- Connection point for the protective earth of a steel vacuum chamber; the electrical rack's conductor ends here.
- It stands on the outside of a 304L tube, 152.4 mm across with a 3 mm wall. The tube holds ultra-high vacuum and must not be pierced.
- Position along the tube, measured from the chamber's centre: 102 mm. A weld seam lies at 83, and the ends of the flange bolts at 136; stay between them.
- Thread: M6. The conductor's lug is clamped between two plain washers, 11 mm across and 1.6 thick. A 0.5 mm spring washer and a 5.2 mm nut follow.
- Tightening torque: 2 N m.
- The chamber is baked at up to 200 °C with the stud in place.
- 25 a year.

The tube may not be drilled, so the stud is welded to its outer skin. It is turned in 304L, the same steel as the tube.

- **Boss:** 12 mm across and 8 high. Inside its 0.3 mm chamfer it keeps a flat of 11.4, enough for the 11 mm washer. Its height lifts the lug clear of the weld.
- **Foot:** faced flat. On a 152.4 mm tube its edge stands off by only 6² / 152.4 = 0.24 mm, which the weld bridges.
- **Thread:** the stud rises 12 mm from the boss. Washers, spring washer and nut take 3.2 + 0.5 + 5.2 = 8.9, which leaves 3.1 for the lug and the stud's end.
- **Relief:** 4.6 mm across and 2 long, so the threading tool runs out before it meets the boss.

At 2 N m the pull is about 2 / (0.2 x 0.006) = 1.7 kN. Over the relief's 16.6 mm² that is 100 MPa.

The model, in OpenSCAD:

```openscad
// Earth stud. The rack's protective conductor is clamped between its two plain washers, with 2 N m.

$fn = 96;

RIM_CHAMFER = 0.8;
SMALL_EDGE = 0.3;
EARTH_BOSS_D = 12;
EARTH_BOSS_L = 8;
EARTH_STUD_L = 12;
EARTH_RELIEF_L = 2;
STUD_D = 6;
STUD_RELIEF = 4.6;

neck = EARTH_BOSS_L + EARTH_RELIEF_L;
top = EARTH_BOSS_L + EARTH_STUD_L;

// A turned piece, from the (diameter, z) corners of its half section.
module turned(corners) {
    rotate_extrude()
        polygon([for (c = corners) [c[0] / 2, c[1]]]);
}

turned([
    [0, 0],
    [EARTH_BOSS_D, 0],
    [EARTH_BOSS_D, EARTH_BOSS_L - SMALL_EDGE],
    [EARTH_BOSS_D - 2 * SMALL_EDGE, EARTH_BOSS_L],
    [STUD_RELIEF, EARTH_BOSS_L],
    [STUD_RELIEF, neck],
    [STUD_D, neck],
    [STUD_D, top - RIM_CHAMFER],
    [STUD_D - 2 * RIM_CHAMFER, top],
    [0, top]
]);
```
